- Purpose: the lower electrical contact and only support of a 150 W xenon lamp, which users change by hand.
- Datum: the lamp's vertical axis, at the face of the insulator that the part lies on. y runs to the rear.
- Lamp: M4 stud 9.5 mm long under a 12 mm base. The arc is 57 mm above the base and must stand 67 mm above the datum face.
- Insulator: a keyway along y, 12.2 mm wide and 2 mm deep. An M4 x 12 screw rises through its 5 mm floor at y 10.
- Cable: an M4 ring lug with an M4 x 8 screw, fitted from above, carrying 7.5 A.
- Earthed screw heads begin at y -13.2 and y 32.2. The part must stay clear of both.
- The lamp's base runs hot, and the contact must not tarnish.
- One per instrument, 600 a year.

The part has to hold the lamp at the right height, carry 7.5 A and stay put while a user screws the lamp in. A length of 12 x 10 mm brass bar does this with three tapped holes. Brass conducts well and taps cleanly, and 5 micrometres of nickel keep the contact faces from tarnishing.

- **Height:** 10 mm, since 10 + 57 puts the arc at 67 mm. The 9.5 mm stud also ends 0.5 mm short of the insulator, so the lamp's base can seat.
- **Width:** 12 mm in the 12.2 mm keyway, so the bar can't turn with the lamp.
- **Length:** 35 mm, from y -8 to y 27. This leaves 5.2 mm of air to the earthed screw head at each end.
- **Holes:** M4 at y 0 for the lamp, y 10 for the screw from below, which engages 7 mm, and y 21 for the cable, clear of the lamp's base.

The current is small for the section: 7.5 A over (12 - 4) x 10 mm2 is about 0.1 A/mm2.

CAD program (CadQuery, mm):

```python
"""Lamp terminal."""

import cadquery as cq

TERMINAL_T = 10
TERMINAL_HOLES = (10, 21)
TERMINAL_W = 12
TERMINAL_Y = (-8, 27)

result = (
    cq.Workplane("XY")
    .moveTo(0, sum(TERMINAL_Y) / 2)
    .rect(TERMINAL_W, TERMINAL_Y[1] - TERMINAL_Y[0])
    .extrude(TERMINAL_T)
    .faces(">Z")
    .workplane(origin=(0, 0, TERMINAL_T))
    .pushPoints([(0, y) for y in (0, *TERMINAL_HOLES)])
    .hole(4)  # the lamp's SFc12-4 base screws in by hand
)
```
